We need 15,000 a year of a finger-tightened fitting that locks a tube into a bottle cap. Measured up from the port's flat floor, the 1/4-28 port is 8.4 mm deep and has full thread from 2.8 mm up. A ferrule stands on the floor. Its foot is 5.1 mm across and 1.2 high; above that its nose tapers from 4.1 to 3.8 mm, ending at 4.4 mm, or at 4.8 mm in the version for thin tube. The fitting must squeeze that nose by at least 0.3 mm on diameter at 100 to 300 N mm, with some travel left for scatter, and must never crush the tube.

Tubes of 3.175 or 1.59 mm run up through it. The next fittings stand 11.6 mm away, centre to centre, with heads of up to 10.5 mm; from 22 mm up, one of them carries a valve 12.2 mm wide. It stays outside the seal, at 4 to 40 °C.

The squeeze comes from a cone inside the tip, 4.1 narrowing to 3.3 over 3.2 mm. At 7° a side it is blunter than the ferrule's nose, so it closes the nose's end first. With the tip 2.0 above the floor the nose is closed by 0.3, or 0.4 on the longer one. Another 0.8 of travel remains before the tip lands on the foot, which stops it.

At that point the tip is 1.2 above the floor. It therefore tapers over 1.6, so that its full thread starts at 2.8, where the port's does.

Acetal is stiff enough to hold the cone open and to carry a fine thread. It is moulded, with two jaws for the thread and core pins that meet at the cone's throat. The 10 mm head leaves at least 1.3 to the fittings beside it and 0.6 to the valve. Its 36 drafted flutes give fingers a grip, and a 5.6 bore keeps its wall near 2 mm.

The model, in CadQuery:

```python
"""Tube nut. Heights run up from its tip, which stands 2.0 above the port's floor when the nut is tight."""

from math import radians, tan
import cadquery as cq

DRAFT = 0.6
SLOPE = tan(radians(DRAFT))
UNF_D = 6.35
PORT_DEPTH = 8.4
PASSAGE_D = 3.3
NOSE_L = 2  # the tap stops 1.5 pitches above the floor, so whatever seals there is plain for this length
ENGAGED = PORT_DEPTH - NOSE_L
TIP_D = 5.3
HEAD_D = 10
HEAD_H = 10.8
SHANK_L = ENGAGED + 5.3
FLUTES, FLUTE_DEPTH, HEAD_ROUND, HEAD_UNDER_D, HEAD_CHAMFER = 36, 0.35, 0.5, 8.4, 0.45
HEAD_BORE, CONE_MOUTH, CONE_L = 5.6, 4.1, 3.2
NUT_TIP_L = 1.6  # clears the lead of the tap at full take-up


def section(points, rounds=()):
    """Half section of a round piece from (radius, height) corners; rounds are (corner, fillet radius)."""
    half = cq.Sketch().polygon([*points, points[0]])
    for corner, radius in rounds:
        half = half.reset().vertices(cq.selectors.NearestToPointSelector((*corner, 0))).fillet(radius)
    return half.reset()


end = [(PASSAGE_D / 2, CONE_L), (CONE_MOUTH / 2, 0)]
tip_l = NUT_TIP_L

top, head_r, chamfer_z = SHANK_L + HEAD_H, HEAD_D / 2, SHANK_L + HEAD_CHAMFER
top_edge, root = (head_r - HEAD_H * SLOPE, top), (UNF_D / 2, SHANK_L)

flute_l = HEAD_H + 1
flute_outline = cq.Workplane("XY", origin=(head_r, 0, SHANK_L)).polygon(4, 2 * FLUTE_DEPTH).val()
flute = cq.Solid.extrudeLinear(flute_outline, [], cq.Vector(-SLOPE * flute_l, 0, flute_l))
flutes = cq.Workplane("XY").polarArray(0, 0, 360, FLUTES).eachpoint(lambda loc: flute.moved(loc))

profile = section([*end, (TIP_D / 2, 0), (UNF_D / 2, tip_l), root, (HEAD_UNDER_D / 2, SHANK_L), (head_r, chamfer_z),
                   top_edge, (HEAD_BORE / 2, top), (HEAD_BORE / 2 - HEAD_H * SLOPE, SHANK_L + 2.5),
                   (PASSAGE_D / 2 + SHANK_L * SLOPE, SHANK_L + 1)], [(top_edge, HEAD_ROUND), (root, 0.4)])
body = (
    cq.Workplane("XZ")
    .placeSketch(profile)
    .revolve(360, (0, 0, 0), (0, 1, 0))
    .cut(flutes)
)

result = body
```
